- Seals a cast cover over cables and plugs on a robot's wrist against dust and oil mist. There is no pressure and no oil bath behind it.
- Datum: the tilt axis in the joint face; x forward, y down.
- The cover's edge follows arcs of radius 126 about (0, 0) and 112 about (−290, −4), joined by tangents. Its rim is 17 mm wide. The housing's face is at least as wide, except round the motor's opening, of radius 88 about (−295.9, −11.9), where it narrows to 14.2 mm.
- Ten M6 screws at (30.9, 115.4), (116.3, 27.5), (79.3, −89.4), (−42.0, −118.1), (−170.7, −113.7), (−299.4, −109.1), (−391.9, −31.2), (−350.6, 82.4), (−225.9, 105.7), (−97.4, 113.7).
- Both faces are milled; the joint closes to 1 mm.
- The cover comes off whenever the wrist is changed.
- 2,000 a year, plus spares.

Oil mist rules out natural rubber, so this is NBR sheet. It is 1.2 mm thick. The screws squeeze it to 1 mm, about 17%, which fills the tool marks of two milled faces without pushing the rubber out.

It uses the whole 17 mm of rim. The screws lie 6.5 mm from the edge, so their 6.6 mm holes leave 3.2 mm outside and 7.2 mm of unbroken rubber inside. That inner band does the sealing. Round the motor's opening the rubber overhangs the housing by up to 2.8 mm; inside the nearest screw hole 6.0 mm of the band is still clamped, which is enough where there is no pressure.

The ring is one piece, without a joint that could leak or be laid wrongly. The screws pass through it and hold it in place while the cover goes on.

A steel-rule die cuts outline and holes in one stroke. It is cheap enough for this volume, and spares come from the same tool.

The model, in CadQuery:

```python
"""Wrist cable gasket."""

import math
import cadquery as cq


def polar(radius, angle, about=(0, 0)):
    return about[0] + radius * math.cos(math.radians(angle)), about[1] + radius * math.sin(math.radians(angle))


CLEAR = {3: 3.4, 4: 4.5, 5: 5.5, 6: 6.6, 8: 9, 10: 11, 12: 13.5, 16: 17.5}


def tangents(circles):
    """A belt anticlockwise round circles (u, v, radius; negative in a hollow): the direction from each centre to where it leaves."""
    return [math.degrees(math.atan2(b[1] - a[1], b[0] - a[0]) - math.acos((a[2] - b[2]) / math.dist(a[:2], b[:2]))) for a, b in zip(circles, circles[1:] + circles[:1])]


def along(circles, inset, count, first=0.0):
    """Evenly spaced points on that belt, moved in by inset."""
    ways, legs = tangents(circles), []
    for k, (a, b) in enumerate(zip(circles, circles[1:] + circles[:1])):
        sweep, p, q = (ways[k] - ways[k - 1]) % 360, polar(a[2] - inset, ways[k], a), polar(b[2] - inset, ways[k], b)
        legs.append((math.radians(sweep) * (a[2] - inset), lambda t, a=a, start=ways[k - 1], sweep=sweep: polar(a[2] - inset, start + t * sweep, a)))
        legs.append((math.dist(p, q), lambda t, p=p, q=q: (p[0] + t * (q[0] - p[0]), p[1] + t * (q[1] - p[1]))))
    found = []
    for k in range(count):
        left = (k + first) / count * sum(length for length, _ in legs)
        for length, point in legs:
            if left <= length:
                found.append(tuple(round(v, 1) for v in point(left / length)))
                break
            left -= length
    return found


CHEEK_LEFT = [(0, 0, 126), (-290, 4, 112)]
CABLE_COVER_SCREWS = along(CHEEK_LEFT, 6.5, 10, 0.3)


def belt(circles, inset=0.0):
    ways = tangents(circles)
    outline = cq.Workplane("XY").moveTo(*polar(circles[0][2] - inset, ways[-1], circles[0]))
    for k, (a, b) in enumerate(zip(circles, circles[1:] + circles[:1])):
        sweep = (ways[k] - ways[k - 1]) % 360 - 360 * (a[2] < 0)
        outline = outline.threePointArc(*[polar(a[2] - inset, ways[k - 1] + sweep * t, a) for t in (0.5, 1)])
        outline = outline.lineTo(*polar(b[2] - inset, ways[k], b))
    return outline.close()


CABLE_COVER = [(x, -z, r) for x, z, r in CHEEK_LEFT]
GASKET_WIDTHS, GASKET_SHEET = (24, 20, 17, 40, 25), 1.2  # the screws squeeze it into the joint's gap
case = CABLE_COVER
width = GASKET_WIDTHS[2]
screws = [(x, -z) for x, z in CABLE_COVER_SCREWS]
hole = CLEAR[6]

sheet = (
    belt(case)
    .extrude(GASKET_SHEET)
    .cut(belt(case, width).extrude(GASKET_SHEET))
    .cut(cq.Workplane("XY").pushPoints(screws).circle(hole / 2).extrude(GASKET_SHEET))
)

result = sheet
```
